An emergency stop button hangs below each side of a roller conveyor, and needs something to hang on.

- Datum: lower edge of the conveyor's side sheet, on its inner face. The sheet is 3 mm steel and can be welded. Behind it, the space is free for 100 mm upward.
- The button's box is 100 mm wide and 56 mm high, with corners rounded to 8 mm. Its back lies in the plane of the datum face, and its middle is 31 mm below the edge.
- The box has two M4 threads in its back, 35 mm either side of the middle. Its 4 mm cable leaves through the middle of the back. The two buttons are wired in series, so one of the boxes has two such cables there, side by side.
- People hit the button with a fist: allow 300 N.
- Two for each machine, 600 a year.

The box sits in line with the side sheet's inner face, so a flat plate behind that face reaches both. No bend is needed. I cut it from 3 mm S235, the same as the sheet it is welded to.

It is 100 x 92 mm. The width matches the box, and the lower edge ends level with the box's underside. The two lower corners show by 1.7 mm each, since the box's are rounder; a radius of 8 mm would hide them. Between the box and the sheet's edge, a 3 mm strip of the plate shows too. The upper 33 mm lie against the side sheet for the weld.

A 300 N blow acts 31 mm below the sheet's edge. That bends the plate with 9.3 N m, or 62 N/mm² over its full width.

Two 4.5 mm holes take the M4 screws from behind. Between them a 9 mm hole passes the cable, or the one box's two, which are 8 mm across together and leave 1 mm. The corners are rounded to 4 mm and the piece is tumbled, since fingers reach behind it to wire the button.

The model, in build123d:

```python
"""Stop bracket. The origin is the middle of its back, and y points up. The side sheet's lower edge lies at y = 13, on the face z = 3."""

from types import SimpleNamespace as Sizes
from build123d import *

CLEAR = {3: 3.4, 4: 4.5, 5: 5.5, 6: 6.6, 8: 9, 10: 11, 12: 13.5, 16: 16.5}
STOP_BUTTON = Sizes(x=-1645, z=800, box=(100, 56, 40), bracket=(100, 92), t=3)
UNDER = (Align.CENTER, Align.CENTER, Align.MAX)


def rounded(length, width, corner, plane=Plane.XY):
    with BuildSketch(plane) as sketch:
        RectangleRounded(length, width, corner)
    return sketch.sketch


def cut_edges(sheet, t):
    """The edges of a sheet's outline, slots and windows on both faces, each with the normal of a face beside it."""
    normals = {}
    for face in sheet.faces():
        for edge in face.edges().filter_by(lambda e: not e.is_closed):
            normals.setdefault(edge, []).append(face.normal_at(edge @ 0.5))
    return {edge: pair[0] for edge, pair in normals.items() if len(pair) == 2 and pair[0].get_angle(pair[1]) > 60 and abs(edge.length - t) > 0.01}


def break_edges(sheet, t, size, free=lambda middle: True):
    """Chamfers a sheet's cut edges. free tells by an edge's middle whether it lies clear of the welds."""
    if size:
        chamfer([edge for edge in cut_edges(sheet, t) if free(edge @ 0.5)], size)


def holes(places, d, depth):
    with Locations(*places):
        Cylinder(d / 2, depth, align=UNDER, mode=Mode.SUBTRACT)


size = STOP_BUTTON.bracket
t = STOP_BUTTON.t
corner = 4
drilled = [(x, -18, d) for x, d in ((-35, CLEAR[4]), (0, 9), (35, CLEAR[4]))]
broken = 0

with BuildPart() as plate:
    extrude(rounded(*size, corner), t)
    for x, y, d in drilled:
        holes([Pos(x, y, t)], d, t)
    break_edges(plate, t, broken)

result = plate.part
```
